Beside the frame of our withdrawable circuit breaker there's a gap to the edge of the cubicle's opening, and nobody must be able to reach through it towards live parts. Please design the strip that closes it on the left.

Coordinates are x to the right from the truck's centre, y rearward, z up, in mm. The frame's side face is at x -294 and its roof at z 499. The gap has to be shut out to x -319, from z 79 to 639. The side face has M4 threads at y 100, z 125 and 428. Above the roof stands a shield whose back face is at y 75 and whose left edge is at x -314.5. An M5 screw comes through it from the front at x -298, z 629, and shield and strip must overlap.

The strip carries no load beyond a hand's push, but must be earthed through the frame. 1,500 a year, indoors.

The gap is only 25 mm wide but 560 mm high, and a flat strip of that shape would flap between its screws. So the outer edge is bent forward into a flange that reaches from y 77 to y 23. Sheet of 2 mm DC01, laser-cut and bent, is then stiff enough for a push by hand.

Two tabs, each 24 mm high, are bent back from the strip and lie on the frame's side, where the M4 screws are. Serrated washers under these screws cut through the powder coat and earth the wing. Between the tabs the strip stays 0.5 mm off the frame, so that it doesn't bear on the paint before the tabs do.

Above the roof the strip widens inward to x -286. It lies flat behind the shield and overlaps it by 28.5 mm. An M5 clinch nut there takes the shield's screw, so it can be tightened from the front alone. The tabs are bent before the flange.

The part in build123d (millimetres):

```python
"""Left wing."""

from math import acos, atan2, cos, degrees, radians, sin, tan
from build123d import *

def polar(centre, radius, angle):
    return centre[0] + radius * cos(radians(angle)), centre[1] + radius * sin(radians(angle))


def heading(a, b):
    return degrees(atan2(b[1] - a[1], b[0] - a[0])) % 360


RIGHT = (1, 0, 0)
REAR = (0, 1, 0)
UP = (0, 0, 1)
CLINCH_NUTS = {4: (7.9, 5.4, 2), 5: (8.7, 6.4, 2), 6: (11, 8.7, 4)}  # thread, (body, hole, height)
FRAME_X = 294
FRAME_TOP = 499
SHIELD_X = 319
SHIELD_Y = 75
SHIELD_T = 2
WING_FRONT, WING_BOTTOM, WING_TOP, CORNER_SCREW = 23, 79, 639, (298, 629)
WING_SCREWS = [(100, 125), (100, 428)]


def outline(*corners):
    """A face through corners (u, v), or (u, v, radius) where they are rounded."""
    runs = []
    for before, corner, after in zip(corners[-1:] + corners[:-1], corners, corners[1:] + corners[:1]):
        at = Vector(corner[:2])
        if len(corner) < 3:
            runs.append([at])
            continue
        a, b = (Vector(before[:2]) - at).normalized(), (Vector(after[:2]) - at).normalized()
        half, radius = acos(a.dot(b)) / 2, corner[2]
        runs.append([at + a * (radius / tan(half)), at + (a + b).normalized() * (radius / sin(half) - radius), at + b * (radius / tan(half))])
    return contour(*runs)


def contour(*runs):
    """A face through runs of one point, or of three on an arc, with straight lines between them."""
    edges = []
    for run, following in zip(runs, runs[1:] + runs[:1]):
        if len(run) == 3:
            edges.append(Edge.make_three_point_arc(*run))
        if (Vector(run[-1]) - Vector(following[0])).length > 1e-6:
            edges.append(Edge.make_line(run[-1], following[0]))
    face = Face(Wire(edges))
    return face if face.normal_at().Z > 0 else -face


def disc(at, d):
    return Face(Wire.make_circle(d / 2, Plane(origin=(*at, 0))))


def rect(u0, v0, u1, v1, *radius):
    return outline(*[(u, v, *radius) for u, v in ((u0, v0), (u1, v0), (u1, v1), (u0, v1))])


def beside(line, t):
    """The line that runs t to the left of this one."""
    ways = [heading(a, b) for a, b in zip(line, line[1:])]
    turns = [0, *[(b - a + 180) % 360 - 180 for a, b in zip(ways, ways[1:])], 0]
    return [polar(p, t / cos(radians(turn / 2)), way + turn / 2 + 90) for p, way, turn in zip(line, ways[:1] + ways, turns)]


def folded(line, t, radius=None):
    """The section of a bent sheet that lies to the left of line; the inside radius is t unless given."""
    radius, other = radius or t, beside(line, t)
    lefts = [(heading(b, c) - heading(a, b)) % 360 < 180 for a, b, c in zip(line, line[1:], line[2:])]
    near = [(*p, radius + t * left) for p, left in zip(line[1:], lefts)]
    far = [(*p, radius + t * (not left)) for p, left in zip(other[1:], lefts)]
    return outline(line[0], *near, line[-1], other[-1], *far[::-1], other[0])


def pad(axis, faces, start, end, mode=Mode.ADD, draft=0):
    """Extrudes sketches in (y, z), (x, z) or (x, y) along X, Y or Z; with draft they narrow toward end."""
    plane = {"X": Plane.YZ.offset(start), "Y": Plane.XZ.offset(-start), "Z": Plane.XY.offset(start)}[axis]
    way = Vector({"X": RIGHT, "Y": REAR, "Z": UP}[axis]) * (1 if end > start else -1)
    placed = [plane * face for face in (faces if isinstance(faces, list) else [faces])]
    extrude([face if face.normal_at().dot(way) > 0 else -face for face in placed], abs(end - start), dir=way, taper=draft, mode=mode)


def pocket(axis, faces, start, end, draft=0):
    pad(axis, faces, start, end, Mode.SUBTRACT, draft)


def drill(axis, places, d, start, end):
    pocket(axis, [disc(at, d) for at in places], start, end)


def make_right_wing():
    """Closes the opening beside the frame; two tabs lie on the side plate, and its head behind the shield."""
    t, back, tab = SHIELD_T, SHIELD_Y + SHIELD_T, WING_SCREWS[0][0] + 10
    with BuildPart() as part:
        pad("Z", folded([(SHIELD_X, WING_FRONT), (SHIELD_X, back), (FRAME_X + 0.5, back)], t), WING_BOTTOM, WING_TOP)
        pad("Y", rect(CORNER_SCREW[0] - 12, FRAME_TOP + 12, CORNER_SCREW[0], WING_TOP), SHIELD_Y, back)
        for _, z in WING_SCREWS:
            pocket("Y", rect(FRAME_X, z - 15, FRAME_X + 2 * t + 1, z + 15), SHIELD_Y, back)
            pad("Z", folded([(FRAME_X, tab), (FRAME_X, SHIELD_Y), (FRAME_X + 10, SHIELD_Y)], t), z - 12, z + 12)
        drill("X", WING_SCREWS, 4.5, FRAME_X, FRAME_X + t)
        drill("Y", [CORNER_SCREW], CLINCH_NUTS[5][1], SHIELD_Y, back)
    return part.part


right = make_right_wing()

with BuildPart() as part:
    add(right)
    mirror(about=Plane.YZ, mode=Mode.REPLACE)

result = part.part
```
